Datum: centre of the aircraft at floor level, z up, x along the battery.
- Job: upper half of a small quadcopter's hull. It carries the motors and everything inside.
- Motors: at x, y = ±82.5, undersides at z 67. Each base is 17 mm across, with four M2 threads on a 12 mm circle and a 5 mm wide tongue toward the hub. Thrust up to 3.1 N each.
- Propellers: 130 mm across, blades between z 79 and 86.
- Lower half: meets this one at z 65.5. Eight 2 mm screws in the arms and four 1.6 mm screws in the pods hold it.
- Battery: its case is 21 mm thick, 41 high, middle at z 65, from x −88.5 to 48. One circuit board adds 2.2 mm in front and reaches x 51; another adds 1.8 mm on top and reaches x −90.7. A parachute cartridge 25 mm wide and 45 high follows, from x 57 outward. The cartridge goes in from below and stays; the parachute leaves through the end.
- Turret cap: lands at z 93.5, 72.4 mm across, with six 1.6 mm screws at radius 32.5.
- Charging contacts: 2 mm shanks at y ±118.
- Propeller guards: under each motor a hub 23 mm across, from z 57.5 to 65.5, on the motor's screws and with two spokes. Their posts stand on the struts at y ±111, z 71, each on a 1.6 mm screw.
- Boards: the power board seats at y 15.9, with two 2 mm screws from the rear at x ±26.3, z 60.5. The flight board's tray lies at z 87.2, with four 2 mm screws at x ±20.5, y ±13.3. The key board lies at z 66, with two 1.6 mm screws at y −52.5 and −81.5.
- Infrared window: 8.5 mm square, in the hub's front (−y) at z 81.5.
- Outdoors, in dew and light rain. 60,000 a year.

The battery reaches up into the propellers' plane, so the hull has to rise between the discs, which are only 35 mm apart. I make each pod 31 mm wide at the parting line and lean its sides in by 10 degrees. It then passes 5 mm from the blade tips, and the lean is also the mould's draft.

Hub, pods, arms and struts are one injection moulding in PC-ABS with 1.2 mm walls, which is light and tough; 60,000 a year pay for the tool. Slides form the open pod ends. Another at the front forms the window's opening, and pins on a slide at the rear, below the parting line, form the two screw holes for the power board. The arms are 16 mm wide at the motor and 19 at the hub, where full thrust gives 3.1 N × 77 mm = 0.24 N m.

Each motor sits in a ring with a 17.2 mm bore, 1.3 mm high. A gap in the ring takes the base's tongue, so the motor fits one way round, and lets water out. The contacts press into 1.94 mm holes. Six bosses in a 70 mm well take the cap's screws.

CAD program (CadQuery, mm):

```python
"""Upper shell."""

import math
import cadquery as cq

PART = 65.5  # height of the parting line
WALL = 1.2
LEAN = 10  # of the sides of arms, struts and pods
HUB_R, RIM_R, RIM_Z = 39.5, 36.2, 93.5
DECK_Z = 87.2
WELL_R = 35  # inside the rim
HATCH, HATCH_Y = (23, 13), 18  # cable and air openings in deck and tray
TUNNEL_W, TUNNEL_Z = 13, 88.6  # takes the front leads over the pack
ARM_ANGLE = 43
ARM_TOP = [(8, 8, 5.6, 5), (86, 9.6, 14.8, 5)]
ARM_STEP, ARM_FLAT_Z, ARM_STEP_SLOPE = 18.5, 71, 40
STRUT_TOP = [(32, 9.9, 11.7, 6.4), (126, 6.9, 3.4, 4.8)]
STRUT_TIP, STRUT_NOSE = 124, 4.4
BEVEL_Y, BEVEL_SLOPE = 118.5, 25
POD_X = 95
POD_TOP = [(-POD_X, 15.5, 26, 3.5), (POD_X, 15.5, 26, 3.5)]
POD_MID = 67.5
END_SCREW = 19
POD_SCREW = (88, 12.3)
ARM_SCREWS, ARM_SCREW_SIDE = (21, 66), 4
GAUGE_X, GAUGE_PITCH = -85, 2.7
WINDOW, WINDOW_Z, WINDOW_BACK = 8.6, 81.5, 34.5
KEY, KEY_Y = (8.6, 8), -62
ARROW, ARROW_Y = (6, 7), -69
POST_Y = 111
POST_Z = 71
CONTACT_Y, CONTACT_Z = 118, 64.5  # they meet the charger's sprung terminals
BOSS = 4.2
PILOT = 1.6
CLEAR = 2.2
SMALL_BOSS = 3.6
SMALL_PILOT = 1.25
SMALL_CLEAR = 1.8
MOTOR = 82.5  # half the spacing
CORNERS = {"front left": (-1, -1), "front right": (1, -1), "rear right": (1, 1), "rear left": (-1, 1)}
CUP_TOP, CUP_BOTTOM, CUP_R_TOP, CUP_R_BOTTOM = 71.5, 57.5, 12.2, 13.6
MOTOR_Z = 67
MOTOR_PCD = 12
MOTOR_BASE_R, MOTOR_TONGUE, MOTOR_RING_H = 8.5, (4, 5, 0.7), 1.3  # pilot and key
HAND_DOT = (1.6, 0.2)  # on the clockwise propellers and their arms
SPOKE_W = 3
CAP_SCREW_R, CAP_SEAT_Z = 32.5, 95.5
CAP_KEY, CAP_KEY_R, CAP_KEY_ANGLE, CAP_KEY_Z = 3, 31.3, 15, 95.5  # clocks tray and cap
VENT_HALF = 64
DECK_SCREW = (20.5, 13.3)
CELL_D = 18.4
PACK_X = -20.3
PACK_Z = 64.95
ROW = 9.85
CELL_Z = PACK_Z + ROW
SLEEVE = 10.4
SLEEVE_RIM = 4
SLEEVE_END = 68.2
SADDLES, PACK_PLAY = (-45, 42), 0.15
POWER_Y = 15.9
POWER_Z = 60.5
POWER_SCREW_X = 26.3
POWER_POST = (4, 4.4, 3)
GAUGE_BOARD = (-5.7, 13, 5.5)
KEY_BOARD_Y = -67
KEY_BOARD_Z = 66
KEY_BOARD_T = 1
KEY_SCREWS = 29
TUBE_X = 56.6
BEAD = [(7.8, 23), (6.8, 22.35), (6.3, 22.35), (4.8, 23)]


def tan(degrees):
    return math.tan(math.radians(degrees))


def polar(r, degrees):
    return r * math.cos(math.radians(degrees)), r * math.sin(math.radians(degrees))


def ring_of(r, count, start=0):
    return [polar(r, start + k * 360 / count) for k in range(count)]


def four(x, y):
    return [(sx * x, sy * y) for sx, sy in CORNERS.values()]


def place(x, y, z=0, turn=0):
    """A location, turned about z."""
    return cq.Location((x, y, z), (0, 0, 1), turn)


def arm_place(corner):
    """At the motor's axis on the floor, with x toward the hub."""
    (sx, sy), (dx, dy) = corner, polar(1, ARM_ANGLE)
    return place(sx * MOTOR, sy * MOTOR, 0, math.degrees(math.atan2(-sy * dy, -sx * dx)))


def strut_roof(y):
    (y0, _, h0, _), (y1, _, h1, _) = STRUT_TOP
    return PART + h0 + (h1 - h0) * (abs(y) - y0) / (y1 - y0)


ARMS = [arm_place(c) for c in CORNERS.values()]
STRUTS = [place(0, 0, 0, -90), place(0, 0, 0, 90)]
HALF_TURNS = [place(0, 0), place(0, 0, 0, 180)]
ARM_BOSSES = [
    arm_place(c) * place(s, -ARM_SCREW_SIDE * c[0] * c[1], 0, -90 * c[0] * c[1])
    for c in CORNERS.values()
    for s in ARM_SCREWS
]
POD_BOSSES = [place(x, y, 0, math.copysign(90, y)) for x, y in four(*POD_SCREW)]
POSTS = [place(0, -POST_Y), place(0, POST_Y)]
CONTACTS = [place(0, -CONTACT_Y), place(0, CONTACT_Y)]
KEY_BOSSES = [place(0, KEY_BOARD_Y + k * KEY_SCREWS / 2) for k in (-1, 1)]
DECK_BOSSES = [place(x, y) for x, y in four(*DECK_SCREW)]
GAUGE_LIGHTS = [(k - 1.5) * GAUGE_PITCH for k in range(4)]
CAP_SCREWS = [place(x, y) for x, y in ring_of(CAP_SCREW_R, 6)]
MOTOR_SCREWS = [place(x, y) for x, y in ring_of(MOTOR_PCD / 2, 4, 45)]
CAP_KEY_AT = polar(CAP_KEY_R, CAP_KEY_ANGLE)
POWER_SCREWS = [(-POWER_SCREW_X, 0), (POWER_SCREW_X, 0)]
PACK = cq.Location((PACK_X, 0, PACK_Z), (1, 0, 0), 90)  # y up, z forward


def copies(part, places):
    """The part at each of the places."""
    return cq.Workplane(obj=cq.Compound.makeCompound([part.val().moved(p) for p in places]))


def peg(d, root, tip, draft=0.6):
    """A round boss or core pin along z: d across at its tip, wider toward its root."""
    height, base = abs(tip - root), cq.Vector(0, 0, min(root, tip))
    if not draft:
        return cq.Workplane(obj=cq.Solid.makeCylinder(d / 2, height, base))
    radii = (d / 2 + height * tan(draft), d / 2)[:: 1 if tip > root else -1]
    return cq.Workplane(obj=cq.Solid.makeCone(*radii, height, base))


def bore(d, z0, z1):
    return peg(d, z0, z1, 0)


def faceted(rings):
    """A solid of flat faces through rings of points."""
    sides = [[a[k - 1], a[k], b[k], b[k - 1]] for a, b in zip(rings, rings[1:]) for k in range(len(a))]
    faces = [
        cq.Face.makeFromWires(cq.Wire.makePolygon([cq.Vector(*p) for p in points], close=True))
        for points in (rings[0], *sides, rings[-1])
    ]
    return cq.Workplane(obj=cq.Solid.makeSolid(cq.Shell.makeShell(faces)))


def rib(length, width, root, tip, at=(0, 0), draft=0.6, radius=0):
    """A rib or pocket along z: length by width at its tip, larger toward its root."""
    grown = ((root, abs(tip - root) * tan(draft)), (tip, 0))
    body = faceted([[(at[0] + x, at[1] + y, z) for x, y in four(length / 2 + g, width / 2 + g)] for z, g in grown])
    return body.edges("not #Z").fillet(radius) if radius else body


def turned(points):
    """A solid of revolution from (radius, height) points."""
    return cq.Workplane("XZ").polyline(points).close().revolve(360, (0, 0, 0), (0, 1, 0))


def side_view(points, width=40):
    """A prism across y from (x, z) points."""
    return cq.Workplane("XZ").polyline(points).close().extrude(width / 2, both=True)


def limb_points(half, high, flat, inset=0, past=0):
    """The six corners of a half shell's section: leaning sides, facets at 45 degrees, a flat."""
    half, high, flat = half - inset / math.cos(math.radians(LEAN)), high - inset, flat - inset * tan(22.5)
    knee = (flat + high - half) / (1 - tan(LEAN))
    right = [(half + past * tan(LEAN), -past), (half - knee * tan(LEAN), knee), (flat, high)]
    return right + [(-y, z) for y, z in reversed(right)]


def limb(rows, inset=0):
    """An arm, strut or pod along x, above the parting line and a little past it."""
    solid = faceted([[(x, y, PART + z) for y, z in limb_points(*sizes, inset, 2)] for x, *sizes in rows])
    if inset:
        return solid

    def is_ridge(e):
        box = e.BoundingBox()
        return box.xlen > 10 and box.zmin > PART

    return solid.edges().filter(is_ridge).fillet(1.3)


def arm(inset=0):
    """A limb whose top steps down to a flat beside the motor."""
    x, z = ARM_STEP + inset * tan(ARM_STEP_SLOPE / 2), ARM_FLAT_Z - inset
    step = side_view([(0, z), (x, z), (x + 5 / tan(ARM_STEP_SLOPE), z + 5), (0, z + 5)])
    return limb(ARM_TOP, inset).cut(step)


def strut(inset=0):
    """A limb that ends in a blunt, faceted nose, with a bevel on top."""
    def ring(high):
        back = inset + high * tan(LEAN)
        x, y = STRUT_TIP - back, STRUT_NOSE - back * tan(22.5)
        return [(u, v, PART + high) for u, v in ((0, -15), (x + y - 15, -15), (x, -y), (x, y), (x + y - 15, 15), (0, 15))]

    z = strut_roof(BEVEL_Y) - inset / math.cos(math.radians(BEVEL_SLOPE))
    bevel = side_view([(BEVEL_Y - 3, z + 3 * tan(BEVEL_SLOPE)), (BEVEL_Y + 9, z - 9 * tan(BEVEL_SLOPE)), (BEVEL_Y + 9, z + 3)])
    return limb(STRUT_TOP, inset).intersect(faceted([ring(-3), ring(15)])).cut(bevel)


def hub(inset=0, end=RIM_Z):
    heights = (PART - 2, end)
    wall = [(HUB_R - inset + (RIM_R - HUB_R) * (z - PART) / (RIM_Z - PART), z) for z in heights]
    return turned([(0, heights[0]), *wall, (0, heights[1])])


def motor_cup(inset=0, top=CUP_TOP):
    r_top = CUP_R_BOTTOM + (CUP_R_TOP - CUP_R_BOTTOM) * (top - CUP_BOTTOM) / (CUP_TOP - CUP_BOTTOM)
    return turned([(0, CUP_BOTTOM), (CUP_R_BOTTOM - inset, CUP_BOTTOM), (r_top - inset, top), (0, top)])


def motor_well():
    return peg(21.6, CUP_TOP + 1, MOTOR_Z, 1)


def skin():
    """The outside of the upper shell, with the limbs blended into the hub."""
    def is_root(e):
        return e.geomType() != "LINE" and all(abs(e.Center().z - z) > 0.01 for z in (PART - 2, RIM_Z))

    return (
        hub()
        .union(limb(POD_TOP))
        .union(copies(arm(), ARMS))
        .union(copies(strut(), STRUTS))
        .faces("%CONE").edges().filter(is_root).fillet(1.2)
        .intersect(cq.Workplane(origin=(0, 0, PART)).box(400, 400, 100, centered=(True, True, False)))
    )


def room(inset=WALL):
    """The hollow of the upper shell."""
    return (
        limb(POD_TOP, inset)
        .cut(rib(2 * (WELL_R + inset), 40, RIM_Z, DECK_Z - inset, draft=2))
        .union(hub(inset, DECK_Z - inset))
        .union(copies(arm(inset), ARMS))
        .union(copies(strut(inset), STRUTS))
    )


def vent_wedge():
    """The sector of the rim that the front grille fills; its ends slope."""
    x, y = polar(45, VENT_HALF - 90)
    corners = [(0, 0), (-x, y), (-x, -50), (x, -50), (x, y)]
    return faceted([[(u, v + back, z) for u, v in corners] for back, z in ((0, DECK_Z), (3.5, RIM_Z))])


def spoke_places(corner):
    sx, sy = corner
    return [place(sx * MOTOR, sy * MOTOR, 0, a) for a in (90 - 90 * sx, 90 * sy)]


def cup_notches(reach=14.5):
    """Gaps in the motor cups' skirts: under each arm, and for the guard's spokes."""
    wide = rib(reach - 6, 2 * ARM_TOP[0][1] + 0.5, CUP_BOTTOM, PART, ((reach + 6) / 2, 0))
    narrow = rib(5, SPOKE_W, CUP_BOTTOM, PART, (12, 0))
    return copies(wide, ARMS).union(copies(narrow, [s for c in CORNERS.values() for s in spoke_places(c)]))


def key_shapes(play, z0, z1):
    w, l = ARROW[0] / 2 + 1.6 * play, ARROW[1] + 2.4 * play
    arrow = (
        cq.Workplane(origin=(0, 0, z0))
        .polyline([(-w, ARROW_Y + play), (0, ARROW_Y - l), (w, ARROW_Y + play)]).close()
        .extrude(z1 - z0)
        .edges("|Z").fillet(0.6 + play)
    )
    key = (
        cq.Workplane(origin=(0, KEY_Y, z0))
        .rect(KEY[0] + 2 * play, KEY[1] + 2 * play)
        .extrude(z1 - z0)
        .edges("|Z").fillet(2 + play)
    )
    return key.union(arrow)


def window_prism():
    prism = rib(WINDOW, WINDOW, WINDOW_BACK, HUB_R + 1, draft=0, radius=0.6)
    return copies(prism, [cq.Location((0, 0, WINDOW_Z), (1, 0, 0), 90)])


def end_pilot():
    return cq.Workplane("YZ", origin=(-POD_X - 1, 0, POD_MID + END_SCREW)).circle(SMALL_PILOT / 2).extrude(5.1)


def power_pilots():
    return (
        cq.Workplane("XZ", origin=(0, POWER_Y + 1, POWER_Z))
        .pushPoints(POWER_SCREWS)
        .circle(PILOT / 2)
        .extrude(POWER_POST[1] + 1.5)
    )


def tunnel_room():
    return rib(TUNNEL_W, 2 * HATCH_Y - HATCH[1] + 3, DECK_Z - 2, TUNNEL_Z, draft=2)


def trough(x0, x1, y, levels):
    """From x0 to x1 in the pack, through levels of z and half height; its ends have draft."""
    return faceted([[((x0 + x1) / 2 + u, y + v, z) for u, v in four(abs(x1 - x0) / 2 + z * tan(0.6), half)] for z, half in levels])


def half_octagon(size, rim):
    """The levels of a trough that is widest at its rim."""
    flat = size * tan(22.5)
    return [(-size, flat), (-flat, size - (rim + flat) * tan(0.6)), (rim, size)]


def sleeve_back(grow=0):
    low, high = (trough(-SLEEVE_END, SLEEVE_END, y, half_octagon(SLEEVE + grow, SLEEVE_RIM + grow)) for y in (-ROW, ROW))
    return low.union(high)


def pod_ribs():
    """Saddles and end stops for the pack, a stop for the parachute tube and a bead for its hatch"""
    reach = SLEEVE_END + PACK_PLAY + WALL / 2
    stop_y = GAUGE_BOARD[2] + 5.5
    cells = cq.Workplane("YZ", origin=(-POD_X, 0, CELL_Z)).circle((CELL_D + 1) / 2).extrude(2 * POD_X)
    return (
        copies(rib(0.9, 40, RIM_Z, CELL_Z + 4.5), [place(x, 0) for x in SADDLES])
        .cut(copies(sleeve_back(PACK_PLAY), [PACK]))
        .cut(cells)
        .union(copies(rib(WALL, 10, RIM_Z, CELL_Z - 4.5), [place(PACK_X - reach, y) for y in (-stop_y, stop_y)]))
        .union(rib(WALL, 40, RIM_Z, CELL_Z + 4.5, (PACK_X + reach, 0)))
        .union(rib(1, 20, RIM_Z, POD_MID + 19.5, (TUBE_X - 0.65, 0)))
        .union(side_view([(POD_X - depth, POD_MID + high) for depth, high in BEAD], 12))
    )


def upper_fittings():
    """Bosses and ribs inside the upper shell"""
    web = rib(5, 2.4, RIM_Z, PART, (3, 0))
    wide, deep, foot = POWER_POST
    power_post = rib(wide, deep, DECK_Z - WALL / 2, POWER_Z - foot, (0, POWER_Y - deep / 2 - foot * tan(0.6)))
    return (
        copies(peg(BOSS, RIM_Z, PART).union(web), ARM_BOSSES)
        .union(copies(peg(SMALL_BOSS, RIM_Z, PART).union(web), POD_BOSSES))
        .union(copies(peg(BOSS, RIM_Z, PART), POSTS))
        .union(copies(peg(BOSS, RIM_Z, CONTACT_Z), CONTACTS))
        .union(copies(peg(SMALL_BOSS, RIM_Z, KEY_BOARD_Z + KEY_BOARD_T), KEY_BOSSES))
        .union(copies(peg(BOSS, RIM_Z, DECK_Z - 5.8), DECK_BOSSES))
        .union(rib(6, SMALL_BOSS, RIM_Z, POD_MID + END_SCREW - 1.9, (-POD_X + 1, 0)))
        .union(pod_ribs())
        # webs of the power board's posts
        .union(copies(rib(12, 1, RIM_Z, PART + 2), [place(k * (POWER_SCREW_X + 6), POWER_Y - 1) for k in (-1, 1)]))
        .intersect(room(WALL / 2))
        .union(copies(power_post, [place(x, y) for x, y in POWER_SCREWS]))
    )


def motor_seat():
    """A ring that centres the motor's base, with a gap for its tongue"""
    r, top = MOTOR_BASE_R + 0.08, MOTOR_Z + MOTOR_RING_H
    return (
        turned([(3, PART), (11, PART), (11, top), (r + 0.5, top), (r, top - 0.5), (r, MOTOR_Z), (3, MOTOR_Z)])
        .cut(rib(8, MOTOR_TONGUE[1] + 0.15, top, MOTOR_Z, (r, 0), 8))
        .cut(rib(4, 2 * ARM_TOP[0][1] - 3, PART, top, (r + 3, 0)))  # the seat drains here
    )


def make_upper_shell():
    shell = (
        skin()
        .union(copies(motor_cup(), ARMS))
        .cut(copies(motor_cup(WALL, PART), ARMS))
        .cut(copies(motor_well(), ARMS))
        .union(copies(peg(8.6, POST_Z - 2, POST_Z, 8), POSTS))
        .cut(room())
        .cut(cup_notches())
        .union(upper_fittings())
    )
    # Well for the tray, gaps for the grilles, bosses for the cap
    shell = (
        shell.cut(peg(2 * WELL_R, RIM_Z, DECK_Z))
        .cut(copies(vent_wedge(), HALF_TURNS))
        .union(copies(peg(SMALL_BOSS, DECK_Z, CAP_SEAT_Z - WALL), CAP_SCREWS))
        .cut(copies(bore(SMALL_PILOT, DECK_Z + 1, CAP_SEAT_Z), CAP_SCREWS))
    )
    # Key post, tunnel and hatches
    shell = (
        shell.union(copies(peg(CAP_KEY, DECK_Z, CAP_KEY_Z), [place(*CAP_KEY_AT)]))
        .union(rib(TUNNEL_W + 2 * WALL, 2 * HATCH_Y - HATCH[1] - 0.4, DECK_Z, TUNNEL_Z + WALL, draft=2))
        .cut(tunnel_room())
        .cut(copies(rib(*HATCH, DECK_Z + 1, DECK_Z - 2, radius=2), [place(0, HATCH_Y), place(0, -HATCH_Y)]))
        .cut(copies(bore(PILOT, DECK_Z - 4.6, DECK_Z), DECK_BOSSES))
    )
    # Motor seats
    shell = (
        shell.union(copies(motor_seat(), ARMS))
        .cut(copies(bore(6, PART, MOTOR_Z), ARMS))
        .cut(copies(bore(CLEAR, PART, MOTOR_Z), [a * s for a in ARMS for s in MOTOR_SCREWS]))
        .union(copies(peg(HAND_DOT[0], 0, HAND_DOT[1], 30), [a * place(ARM_STEP - 3, 0, ARM_FLAT_Z) for a in ARMS[0::2]]))
    )
    # Screw holes
    shell = (
        shell.cut(copies(bore(PILOT, PART, PART + 5.4), ARM_BOSSES))
        .cut(copies(bore(SMALL_PILOT, PART, PART + 5.4), POD_BOSSES))
        .cut(copies(bore(SMALL_CLEAR, PART, POST_Z), POSTS))
        .cut(copies(bore(1.94, CONTACT_Z, CONTACT_Z + 3.6), CONTACTS))
        .cut(copies(bore(SMALL_PILOT, KEY_BOARD_Z, KEY_BOARD_Z + 5.5), KEY_BOSSES))
        .cut(end_pilot())
        .cut(power_pilots())
    )
    # Key, arrow, window and charge lights
    return (
        shell.cut(key_shapes(0.15, PART + 5, PART + 12))
        .cut(window_prism())
        .cut(copies(bore(1.7, DECK_Z, RIM_Z), [place(GAUGE_X + x, 0) for x in GAUGE_LIGHTS]))
    )


result = make_upper_shell()
```
